- Drives the hollow shaft that rolls a welding robot's forearm.
- Mates with a hardened gear of module 1.5, 78 teeth and 20° pressure angle, with its axis 88.5 mm away. Datum: the output face of the planetary gearbox that carries the pinion. The gear's teeth lie from 1 to 15 mm beyond it.
- Gearbox output: a 20 mm spigot, 4 mm high, and six M5 threads, 8 mm deep, on a 34 mm circle.
- Room: 68 mm across and 21 mm long from the datum, up to the hollow shaft's bearing. The pinion goes in bolted to the gearbox, through the 64 mm bore of the ring that holds the gearbox.
- Load: the forearm's peak of 70 N·m, which is 36 N·m here, in both directions; up to 140 rpm.
- Backlash is set to 0.02 mm by shifting the gearbox.
- Runs in grease. Make 400 a year.

A centre distance of 88.5 mm at module 1.5 makes 118 teeth in the pair, so this gear has 40. It is 63 mm over the tips, inside the 68 mm room, and passes the 64 mm bore with 0.5 mm to spare all round. I make it 16 mm wide, 1 mm past the mating teeth on each side, so small axial errors cost no contact.

The tooth force is 70 / 0.0585 = 1,200 N, reversing. Case-hardened 16MnCr5 gives a hard flank on a tough core. The gear is lapped with its mate, because a 0.02 mm setting means little on rough flanks.

It bolts straight to the gearbox, with no key to work loose. Six M5 screws hold 6 × 11 kN × 0.12 × 0.017 m ≈ 135 N·m by friction, against 36. Their heads sink into counterbores 6 mm deep, which leaves 10 mm of steel under them and about 6 mm out to the tooth roots. The 20 mm bore is ground after hardening, since it centres the teeth.

The model, in build123d:

```python
"""J4 pinion."""

import math
from typing import NamedTuple
from build123d import *

SHOULDER_OFFSET, SHOULDER_HEIGHT = 185, 525
ARM_LENGTH = 760
ELBOW_OFFSET = 210
ARM_LEAN = 38
FOREARM_RISE = 37
BED_PLATE = 22  # the cell's plate between floor and sole, which takes the floor bolts
SOLE = Pos(0, 0, BED_PLATE)  # on J1, in the sole
ARM = SOLE * Pos(SHOULDER_OFFSET, 0, SHOULDER_HEIGHT) * Rot(0, -ARM_LEAN, 0)  # on J2, z along the lower arm
ELBOW = ARM * Pos(0, 0, ARM_LENGTH) * Rot(0, ARM_LEAN - FOREARM_RISE, 0) * Pos(0, 0, ELBOW_OFFSET)  # above J3, x along J4
LEAD_IN = 0.5
SET_BACKLASH = 0.02
DRILL_POINT, TWIST_DRILL_POINT = 140, 118
PITCH = {3: 0.5, 4: 0.7, 5: 0.8, 6: 1, 8: 1.25, 10: 1.5, 12: 1.75, 16: 2}
PLUG_PITCH = 1
CLEARANCE = {3: 3.4, 4: 4.5, 5: 5.5, 6: 6.6, 8: 9, 10: 11, 12: 13.5, 16: 18}
COUNTERBORE = {3: 6, 4: 7.5, 5: 10, 6: 11, 8: 15, 10: 18, 12: 20, 16: 34}


class Level(NamedTuple):
    """A plane square to an axis that looks along way. Points on it are (u, v): the two other coordinates, in the order x, y, z."""

    way: str
    at: float

    @property
    def sign(self):
        return 1 if self.way[0] == "+" else -1

    @property
    def normal(self):
        return Level(self.way, 0).point(up=1)

    def point(self, u=0, v=0, up=0):
        place = [u, v]
        place.insert("XYZ".index(self.way[1]), self.at + self.sign * up)
        return Vector(*place)

    def plane(self, u=0, v=0, up=0):
        return Plane(self.point(u, v, up), (self.point(0, 1) - self.point()).cross(self.normal), self.normal)

    def place(self, u=0, v=0, turn=0):
        return self.plane(u, v).location * Rot(0, 0, turn)

    def raised(self, up):
        return Level(self.way, self.at + self.sign * up)

    def flipped(self):
        return Level("+-"[self.sign > 0] + self.way[1], self.at)


def spot(radius, angle, centre=(0, 0)):
    return centre[0] + radius * math.cos(math.radians(angle)), centre[1] + radius * math.sin(math.radians(angle))


def polar(radius, count, start=0, centre=(0, 0)):
    return [spot(radius, start + k * 360 / count, centre) for k in range(count)]


def disc(centre, d):
    return [(*centre, d / 2)]


def strokes(rim):
    """The lines and arcs of a rim: (start, middle or None, end)."""
    if len(rim) == 1:
        u, v, radius = rim[0]
        return [tuple(spot(radius, start + turn, (u, v)) for turn in (0, 90, 180)) for start in (0, 180)]
    facing = [math.degrees(math.atan2(b[1] - a[1], b[0] - a[0]) - math.acos((a[2] - b[2]) / math.dist(a[:2], b[:2]))) for a, b in zip(rim, rim[1:] + rim[:1])]
    out = []
    for k, (here, there) in enumerate(zip(rim, rim[1:] + rim[:1])):
        sweep = (facing[k] - facing[k - 1]) % 360 - 360 * (here[2] < 0)
        if abs(here[2]) > 1e-6:
            out.append(tuple(spot(here[2], facing[k - 1] + sweep * part, here) for part in (0, 0.5, 1)))
        out.append((spot(here[2], facing[k], here), None, spot(there[2], facing[k], there)))
    return out


def traced(level, path):
    """The face inside a closed path of lines and arcs, looking the way of its level."""
    edges = [Edge.make_three_point_arc(level.point(*a), level.point(*m), level.point(*b)) if m else Edge.make_line(level.point(*a), level.point(*b)) for a, m, b in path]
    face = Face(Wire(edges))
    return face if face.normal_at().dot(level.normal) > 0 else -face


def outline(level, rim):
    if len(rim) == 1:
        return Face(Wire.make_circle(rim[0][2], level.plane(*rim[0][:2])))
    return traced(level, strokes(rim))


def section(points, plane=Plane.XY):
    """The half section through points (radius, height), to be turned about the normal of plane."""
    return Face(Wire.make_polygon([plane.from_local_coords((r, 0, z)) for r, z in points]))


def turned(points, plane=Plane.XY):
    return Solid.revolve(section(points, plane), 360, Axis(plane.origin, plane.z_dir))


def involute_gear(level, module, teeth, backlash):
    """A spur gear of 20 degrees pressure angle, with a tooth on +u; it takes half of the pair's backlash."""
    pitch, base = module * teeth / 2, module * teeth / 2 * math.cos(math.radians(20))
    tip, root = pitch + module, pitch - 1.25 * module
    unrolled = lambda r: math.sqrt((r / base) ** 2 - 1) - math.acos(base / r)
    half = lambda r: math.degrees((math.pi - backlash / module) / 2 / teeth + unrolled(pitch) - unrolled(r))
    foot, step, path = max(base, root + 0.3 * module), 360 / teeth, []
    heel = half(foot) + math.degrees(0.12 * module / root)
    for k in range(teeth):
        rising, falling = ([spot(r, k * step + side * half(r)) for r in (foot, (foot + tip) / 2, tip)] for side in (-1, 1))
        before, after, following = spot(root, k * step - heel), spot(root, k * step + heel), spot(root, (k + 1) * step - heel)
        path += [(before, None, rising[0]), tuple(rising), (rising[2], None, falling[2]), tuple(falling[::-1]), (falling[0], None, after), (after, None, following)]
    return traced(level, path)


class Steps(NamedTuple):
    """A turned piece along z: from start, the steps (diameter, end) of its outside and of its bore."""

    start: float
    outside: list
    inside: list = []
    edge: float = LEAD_IN

    def contour(self, steps, way):
        """The points (radius, z) of the outside (way 1) or the bore (way -1), with the proud corners chamfered."""
        points, begin = [], self.start
        for k, (d, end) in enumerate(steps):
            r = d / 2
            first = k == 0 or way * (d - steps[k - 1][0]) > 2 * self.edge
            last = k == len(steps) - 1 or way * (d - steps[k + 1][0]) > 2 * self.edge
            points += [(r - way * self.edge, begin), (r, begin + self.edge)] if first else [(r, begin)]
            points += [(r, end - self.edge), (r - way * self.edge, end)] if last else [(r, end)]
            begin = end
        return points

    @property
    def profile(self):
        bore = self.contour(self.inside, -1) if self.inside else [(0, self.start), (0, self.outside[-1][1])]
        return self.contour(self.outside, 1) + bore[::-1]


class Pocket(NamedTuple):
    """All that stands on floor within rim is milled away, but for a round spigot (u, v, diameter)."""

    name: str
    floor: Level
    rim: list
    height: float
    cutter: float
    spigot: tuple = ()

    @property
    def level(self):
        return self.floor

    def cuts(self):
        face = outline(self.floor, self.rim)
        if self.spigot:
            face = face.make_holes([Wire.make_circle(self.spigot[2] / 2, self.floor.plane(*self.spigot[:2]))])
        return [Solid.extrude(face, self.floor.normal * self.height)]


class Holes(NamedTuple):
    """Holes of one kind: drill, tap, ream, or spot for the seat alone. seat (diameter, height) is a counterbore that stands on mouth."""

    name: str
    mouth: Level
    points: list
    d: float
    depth: float
    kind: str = "drill"
    through: bool = False
    seat: tuple = ()
    fine_pitch: float = 0
    in_jig: bool = False  # there the drill is a twist drill, and the reamer goes down to its point

    @property
    def level(self):
        return self.mouth

    @property
    def pitch(self):
        return self.fine_pitch or PITCH[self.d]

    @property
    def drill(self):
        return {"drill": self.d, "spot": self.d, "ream": self.d - 0.2}.get(self.kind) or round(self.d - self.pitch + 0.01, 1)

    @property
    def overrun(self):
        """How far tap or reamer go past the far side."""
        return (2.5 * self.pitch if self.kind == "tap" else 1) * self.through

    @property
    def drill_depth(self):
        """To the drill's full diameter."""
        return self.depth + self.overrun + (2 * self.pitch if self.kind == "tap" else self.kind == "ream" and not self.in_jig)

    @property
    def point_depth(self):
        return self.drill_depth + self.drill / 2 / math.tan(math.radians((TWIST_DRILL_POINT if self.in_jig else DRILL_POINT) / 2))

    def cuts(self):
        r, full, top = self.d / 2, self.depth + self.overrun, self.seat[1] if self.seat else 0
        tip = [(0, -self.point_depth), (self.drill / 2, -self.drill_depth)] + [(self.drill / 2, -full), (r, -full)] * (self.kind != "drill")
        if self.kind == "spot":
            return [turned([(0, 0), (self.seat[0] / 2, 0), (self.seat[0] / 2, top), (0, top)], self.mouth.plane(*p)) for p in self.points]
        mouth = [(r, 0)] + ([(self.seat[0] / 2, 0), (self.seat[0] / 2, top)] if self.seat else [])
        return [turned([*dict.fromkeys(tip), *mouth, (0, top)], self.mouth.plane(*p)) for p in self.points]

    def threads(self):
        return [{"male": False, "d": self.d, "pitch": self.pitch, "from": list(self.mouth.point(*p)), "to": list(self.mouth.point(*p, -self.depth))} for p in self.points]


def machine(*features):
    """Cuts the features out of the part that is being built."""
    for batch in [[f] for f in features if isinstance(f, Pocket)] + [[f for f in features if not isinstance(f, Pocket)]]:
        if batch:
            add([cut for feature in batch for cut in feature.cuts()], mode=Mode.SUBTRACT)


class Screws(NamedTuple):
    """A set of screws whose heads bear on seat; grip is what they pass before their thread holds. All are class 12.9 and go in with threadlocker; the taper plugs (DIN906) tighten on their own thread, with sealant."""

    frame: Location
    seat: Level
    points: list
    d: float
    length: float
    grip: float
    standard: str = "ISO4762"

    def places(self):
        return [self.frame * self.seat.place(*p) for p in self.points]

    def clear(self, name, sunk=0):
        return Holes(name, self.seat, self.points, CLEARANCE[self.d], self.grip, through=True, seat=(COUNTERBORE[self.d], sunk) if sunk else ())

    def clear_from_behind(self, name):
        return Holes(name, self.seat.raised(-self.grip).flipped(), self.points, CLEARANCE[self.d], self.grip, through=True)

    def tapped(self, name, wall=0, seat=()):
        return Holes(name, self.seat.raised(-self.grip), self.points, self.d, wall or self.length - self.grip + 2 * PITCH[self.d], "tap", bool(wall), seat, PLUG_PITCH * (self.standard == "DIN906"))

    def port(self, name, wall, seat=()):
        """A plug's short thread, and the narrower passage that goes on through the wall."""
        return [self.tapped(name, seat=seat)._replace(depth=self.length + 2 * PLUG_PITCH), Holes(f"{name}, passage", self.seat, self.points, self.d - 2, wall, through=True)]


J4_MODULE = 1.5
J4_PINION_TEETH = 40
J4_GEAR_TEETH = 78
J4_MOTOR_ANGLE = -12 * 360 / J4_GEAR_TEETH  # twelve teeth under the level
J4_MOTOR_CENTRE = spot(J4_MODULE * (J4_PINION_TEETH + J4_GEAR_TEETH) / 2, J4_MOTOR_ANGLE)
GEARBOX_OUTPUT_BOLTS = (17, 6)
J4_PINION_TURN = J4_MOTOR_ANGLE + 180 - 180 / J4_PINION_TEETH
J4_GEAR_START = 161
J4_PINION = Steps(0, [(J4_MODULE * (J4_PINION_TEETH + 2), 16)], [(20, 16)])
J4_PINION_SCREWS = Screws(ELBOW, Level("+X", J4_GEAR_START + 9), polar(*GEARBOX_OUTPUT_BOLTS, J4_PINION_TURN, J4_MOTOR_CENTRE), 5, 16, 10)


def cut_teeth(module, teeth, z0, z1, backlash):
    """Cuts the tooth gaps between z0 and z1 out of the blank that is being built."""
    start = Level("+Z", z0)
    extrude(outline(start, disc((0, 0), module * (teeth + 6))).make_holes([involute_gear(start, module, teeth, backlash).outer_wire()]), z1 - z0, dir=(0, 0, 1), mode=Mode.SUBTRACT)


J4_PINION_FEATURES = [Holes("screw holes", Level("+Z", J4_PINION_SCREWS.grip), polar(*GEARBOX_OUTPUT_BOLTS), CLEARANCE[5], J4_PINION_SCREWS.grip, through=True, seat=(COUNTERBORE[5], 6))]

with BuildPart() as pinion:
    revolve(section(J4_PINION.profile), Axis.Z)
    cut_teeth(J4_MODULE, J4_PINION_TEETH, -1, J4_PINION.outside[0][1] + 1, SET_BACKLASH)
    machine(*J4_PINION_FEATURES)

result = pinion.part
```
